Body of a screw-in oil thermometer. Heights count from the sealing shoulder, plus toward the rider.
- Engine neck: M22 x 1.5, 10 mm deep, flat face 32 mm across; O-ring 23 x 2.
- Probe stem: thick end 7.45 mm, from -3.5 to 2.5, with a 0.5 mm bush head in front; 6.4 mm tube below. It turns for setting, then must never drop out. Its sensor starts at -10.7 and must not follow the housing's heat.
- Bearing bush: 3.58 mm knurl, 9.2 to 12.2.
- Dial: 31.7 mm, lying at 12.2; two 0.85 mm grooved pins, 8 mm apart, down to 8.8.
- Window: 35.1 mm, underside at 17.2, on a gasket 32.5 x 1.
- Pointer's shaft: ends at 15.8; a thumb's 80 N on the window must not reach it.
- Bezel: 36.3 mm inside, rolled in to 34.6 mm behind 12.0.
- Gloved hand: 3 N·m. Inside: 1.1 bar of silicone oil.
- Room: 42 mm across. Light, outdoors, up to 80 °C; engine oil of up to 140 °C at the plug.
- 10,000 a year.

Lightness and weather point to anodised 6061-T6, turned from bar. Plug, grip and both bush and stem seats are cut in one chucking, so the shaft's two guides stay in line.

The socket is 7.5 mm, which lets the stem turn. Once it is set, retaining compound wicked into the 0.05 mm of play locks it and seals the oil in. A 0.5 mm lip, punched in to 6.5 mm, then closes behind its thick end. A recess 12 mm wide and 5 mm deep keeps the plug's metal away from the tube, leaving about 7 mm of bare stem above the sensor.

The O-ring's groove is 1.55 mm deep, for 22.5% squeeze, and its 23.8 mm inner wall stretches the ring so that it stays on. In front, a 0.75 mm step squeezes the gasket by 25% once the window meets its ledge.

The grip is 38 mm across with a straight knurl. A 2 mm neck makes room for the rolled rim, and a 2.5 mm knurled band, 0.08 mm over the bezel's bore, stops the bezel turning.

The model, in FreeCAD:

```python
"""Housing."""

import math

import FreeCAD as App
import Part
from FreeCAD import Vector

BITE = 0.08
EDGE, BREAK = 0.3, 0.15  # lead-in chamfers, broken edges
THREAD_D = 22
PLUG_L = 9
UNDERCUT_D, UNDERCUT_W, RUN_OUT = 19.7, 2.5, 0.5  # DIN 76 diameter
GROOVE_BORE, GROOVE_D, GROOVE_DEPTH = 23.8, 29.4, 1.55  # with the shoulder down on a flat neck: 23% squeeze, 72% fill
SHOULDER_D = 32
GRIP_D, GRIP_Z, GRIP_L, GRIP_CHAMFER = 38, 2, 8, 0.6  # stands proud of the bezel
KNURL_PITCH, KNURL_DEPTH = 1, 0.3  # straight knurl, DIN 82 RAA 1.0
NECK_D, NECK_W = 34, 2  # room for the bezel's rolled rim
COLLAR_D, COLLAR_L, BAND_L = 36.2, 6, 2.5  # a knurled band at the collar's foot keys the bezel
WINDOW_SEAT_D, WINDOW_SEAT_DEPTH = 35.4, 0.8  # centres the window, with room for its growth; its ledge is the window's stop
GASKET_BORE, GASKET_CORD, GLAND_DEPTH = 32.5, 1, 0.75  # the O-ring under the window; the seated window squeezes it 25%
GLAND_D = GASKET_BORE + 2 * GASKET_CORD
CUP_D, CUP_DEPTH = 32, 5.8  # a thumb bows the window 0.8; the shaft's end is 1.4 away
COLLAR_Z = GRIP_Z + GRIP_L + NECK_W
RIM_Z = COLLAR_Z + COLLAR_L
PROBE_L = 23
RECESS_D, RECESS_DEPTH = 12, 5  # puts 7 mm of thin stainless wall between the sensor and the cooler housing
SOCKET_D, SEAT_L = 7.5, 6  # the housing's socket, and the stem's thick end in it
STAKE_BORE, STAKE_T, PUNCH_D, PUNCH_DEPTH = 6.5, 0.5, 9, 0.45  # a ring punch closes this lip behind the thick end
TIP_HEAD = 1
GUIDE_HEAD_T = 0.5
STEM_Z = TIP_HEAD - PROBE_L
RECESS_Z = RECESS_DEPTH - PLUG_L
STEM_L = RECESS_Z + STAKE_T + SEAT_L - STEM_Z
SOCKET_Z = STEM_Z + STEM_L + GUIDE_HEAD_T
PIN_D, PIN_PITCH = 0.8, 8
PIN_HOLE_DEPTH = 4
BUSH_D = 3.5
BEZEL_D = 37
BEZEL_T = 0.35
BAND_D = BEZEL_D - 2 * BEZEL_T + BITE


def rims(part, d):
    """The round edges of diameter d, from back to front."""
    edges = [
        e for e in part.Edges
        if isinstance(e.Curve, Part.Circle) and abs(2 * e.Curve.Radius - d) < 1e-4
    ]
    return sorted(edges, key=lambda e: e.Curve.Center.z)


def turned(profile):
    """The solid turned about Z from a closed profile of (radius, z) points."""
    points = [Vector(r, 0, z) for r, z in profile]
    face = Part.Face(Part.makePolygon(points + points[:1]))
    return face.revolve(Vector(0, 0, 0), Vector(0, 0, 1), 360)


def bore(d, top, depth, x=0):
    """A cylinder that reaches down from z = top."""
    return Part.makeCylinder(d / 2, depth, Vector(x, 0, top - depth))


def ring(d, bore_d, height):
    return Part.makeCylinder(d / 2, height).cut(Part.makeCylinder(bore_d / 2, height))


def knurl(d, pitch, depth, length):
    """The grooves of a straight knurl on diameter d."""
    r = d / 2
    corners = [
        Vector(r + depth, 0, 0), Vector(r, depth, 0),
        Vector(r - depth, 0, 0), Vector(r, -depth, 0),
    ]
    groove = Part.Face(Part.makePolygon(corners + corners[:1])).extrude(Vector(0, 0, length))
    count = round(math.pi * d / pitch)
    return Part.makeCompound([
        groove.rotated(Vector(0, 0, 0), Vector(0, 0, 1), i * 360 / count)
        for i in range(count)
    ])


staked = True

lead = (THREAD_D - UNDERCUT_D) / 2
housing = turned([
    (0, -PLUG_L), (UNDERCUT_D / 2, -PLUG_L), (THREAD_D / 2, lead - PLUG_L),
    (THREAD_D / 2, -UNDERCUT_W), (UNDERCUT_D / 2, -UNDERCUT_W), (UNDERCUT_D / 2, 0),
    (SHOULDER_D / 2, 0), (SHOULDER_D / 2 + GRIP_Z, GRIP_Z), (GRIP_D / 2, GRIP_Z),
    (GRIP_D / 2, GRIP_Z + GRIP_L), (NECK_D / 2, GRIP_Z + GRIP_L), (NECK_D / 2, COLLAR_Z),
    (BAND_D / 2, COLLAR_Z), (BAND_D / 2, COLLAR_Z + BAND_L), (COLLAR_D / 2, COLLAR_Z + BAND_L + EDGE),
    (COLLAR_D / 2, RIM_Z), (0, RIM_Z),
])
housing = housing.makeChamfer(RUN_OUT, [rims(housing, THREAD_D)[-1]])
housing = housing.makeChamfer(GRIP_CHAMFER, rims(housing, GRIP_D))
housing = housing.makeChamfer(BREAK, [rims(housing, BAND_D)[0]])
housing = housing.makeChamfer(BREAK, [rims(housing, COLLAR_D)[-1]])

housing = housing.cut(bore(CUP_D, RIM_Z, CUP_DEPTH))
housing = housing.cut(bore(BUSH_D, RIM_Z, RIM_Z + PLUG_L))
housing = housing.cut(bore(GLAND_D, RIM_Z, WINDOW_SEAT_DEPTH + GLAND_DEPTH))
housing = housing.cut(bore(WINDOW_SEAT_D, RIM_Z, WINDOW_SEAT_DEPTH))
for x in (-PIN_PITCH / 2, PIN_PITCH / 2):
    housing = housing.cut(bore(PIN_D, RIM_Z - CUP_DEPTH, PIN_HOLE_DEPTH, x))
housing = housing.cut(bore(SOCKET_D, SOCKET_Z, PLUG_L))
housing = housing.cut(bore(RECESS_D, RECESS_Z, RECESS_DEPTH))
housing = housing.makeChamfer(BREAK, [rims(housing, BUSH_D)[-1]])
housing = housing.cut(ring(GROOVE_D, GROOVE_BORE, GROOVE_DEPTH))
for d, z, length in (GRIP_D, GRIP_Z, GRIP_L), (BAND_D, COLLAR_Z, BAND_L):
    housing = housing.cut(knurl(d, KNURL_PITCH, KNURL_DEPTH, length).translated(Vector(0, 0, z)))
if staked:
    housing = housing.fuse(ring(SOCKET_D, STAKE_BORE, STAKE_T).translated(Vector(0, 0, RECESS_Z)))
    housing = housing.removeSplitter()
    housing = housing.cut(turned([
        (PUNCH_D / 2 + PUNCH_DEPTH, RECESS_Z), (PUNCH_D / 2, RECESS_Z + PUNCH_DEPTH),
        (PUNCH_D / 2 - PUNCH_DEPTH, RECESS_Z), (PUNCH_D / 2, RECESS_Z - PUNCH_DEPTH),
    ]))

result = housing.removeSplitter()
Part.show(result)
```
